A drone's long spray lance passes through a ring near its rear end, and just behind that ring this part must hold the end down. The datum is the lance's axis at the part's mid-length. The lance has a 24 mm sleeve there, with a dimple 4.5 mm across and 1.5 mm deep on top. The support is a box beam, 20 mm wide and 15 mm high, parallel to the lance and centred 36.5 mm below it, with a 4.5 mm cross hole at the datum. A 40 N knock on the lance's tip lifts the rear end with about 550 N. A hood lies 26 mm above the axis, with a hatch over the datum. A flow meter ends 40 mm behind, and fingers need 30 mm in front of it. The lance must come out for service. The need is 100 a year.

One block has to join a round sleeve to a rectangular beam, 100 times a year, so it is printed in PA12 powder with the bore upright.

It straddles the beam with two cheeks, 20.3 mm apart in a width of 32 mm, and one M4 bolt goes through cheeks and beam. At 550 N the bolt bears on the cheeks with about 12 MPa. Beside the 24.3 mm bore, 3.85 mm of wall is left on each side; over the 20 mm length that gives 3.6 MPa.

The length of 20 mm leaves exactly the 30 mm that fingers need behind it. The top rises 25 mm above the axis, just under the hood, and tapers. It has room for a threaded insert, and a set screw runs down through that into the sleeve's dimple. Slackened through the hatch, it frees the lance. Both ends of the bore are chamfered to lead the sleeve in.

The part in CadQuery (millimetres):

```python
"""Lance stand. It straddles the beam and holds the lance's rear end down. The origin is on the lance's axis.."""

import cadquery as cq

CLEAR = {3: 3.4, 4: 4.5, 5: 5.5}  # clearance holes
PRINT_FIT = 0.3
BEAM_W = 20
BEAM_H = 15
BEAM_Z = 8.5
TANK_Z = 264
HOOD_TOP = 71
STAND_L = 20
STAND_W = 32
LANCE_Z = 309
HOLDER_D = 24


def both_sides(corners):
    """An outline from its right half."""
    return corners + [(-x, *rest) for x, *rest in reversed(corners)]


half, beam, top = STAND_W / 2, TANK_Z + BEAM_Z - LANCE_Z, HOOD_TOP - 1 - (LANCE_Z - TANK_Z)
corners = both_sides([(half, beam - BEAM_H / 2), (half, 10), (7, top)])
outline = (
    cq.Sketch()
    .polygon(corners + corners[:1])
    .vertices(cq.selectors.BoxSelector((-half - 1, 9, -1), (half + 1, 11, 1)))
    .fillet(12)
    .reset()
    .vertices(">Y")
    .fillet(2)
    .reset()
    .vertices("<Y")
    .fillet(1)
    .reset()
)

stand = cq.Workplane("XZ", origin=(0, STAND_L / 2, 0)).placeSketch(outline).extrude(STAND_L)
stand = stand.cut(cq.Workplane("XY", origin=(0, 0, beam)).box(BEAM_W + PRINT_FIT, STAND_L, BEAM_H))
stand = stand.cut(
    cq.Workplane("XZ", origin=(0, STAND_L, 0)).circle((HOLDER_D + PRINT_FIT) / 2).extrude(2 * STAND_L)
)
stand = (
    stand.edges("%CIRCLE")
    .filter(lambda e: abs(e.radius() - (HOLDER_D + PRINT_FIT) / 2) < 0.01)
    .chamfer(1)
)
stand = stand.cut(cq.Workplane("XY").circle(5 / 2).extrude(top))
stand = stand.cut(cq.Workplane("YZ", origin=(-half, 0, beam)).circle(CLEAR[4] / 2).extrude(STAND_W))

result = stand
```
